- Wall of the oil tank on a hand pump, vented to the air.
- Datum: the pump body's flat top and the cylinder's axis.
- The body's top is 146 mm across there. The 38.1 mm cylinder rises through the tank's middle.
- The pump draws through a 10 mm port in the body's top, centred 56.4 mm from the axis.
- A domed lid, 39 mm high, closes the tank.
- It holds 2 l of oil, of which a full lift draws 0.3 l.
- Room: the lift's arm comes down to 335 mm above the datum, lid included; the tiller's foot comes to 74 mm from the axis.
- Wet stores, with occasional knocks.
- 400 a year.

With no pressure inside, the wall only has to hold oil, stand knocks and weld tight. Sawn S235 tube does this, painted with the pump. A rolled and seamed sheet would add a long weld that could leak.

The tube is 146.05 mm outside, flush with the edge of the pump body and 1 mm short of the tiller's foot. Its 2.7 mm wall leaves a 140.65 mm bore, so the port's outer edge, 61.4 mm from the axis, lies well inside.

Round the cylinder, 144 cm² of floor remain. Two litres stand 139 mm deep, and drawing 0.3 l lowers that by only 21 mm, so the port stays covered. At 205 mm high the tube leaves 66 mm of air below the lid for froth and for pushing on uneven ground. With the lid it reaches 244 mm, clear of the arm by 91 mm.

Both ends are plain square cuts for the welds.

The model, in FreeCAD:

```python
"""Reservoir."""

import FreeCAD as App
import Part
from FreeCAD import Vector

BODY_D = 146.05
TANK_WALL = 2.7
TANK_H = 205

outside = BODY_D
inside = BODY_D - 2 * TANK_WALL
length = TANK_H

outer = Part.makeCylinder(outside / 2, length)
bore = Part.makeCylinder(inside / 2, length)

result = outer.cut(bore)
Part.show(result)
```
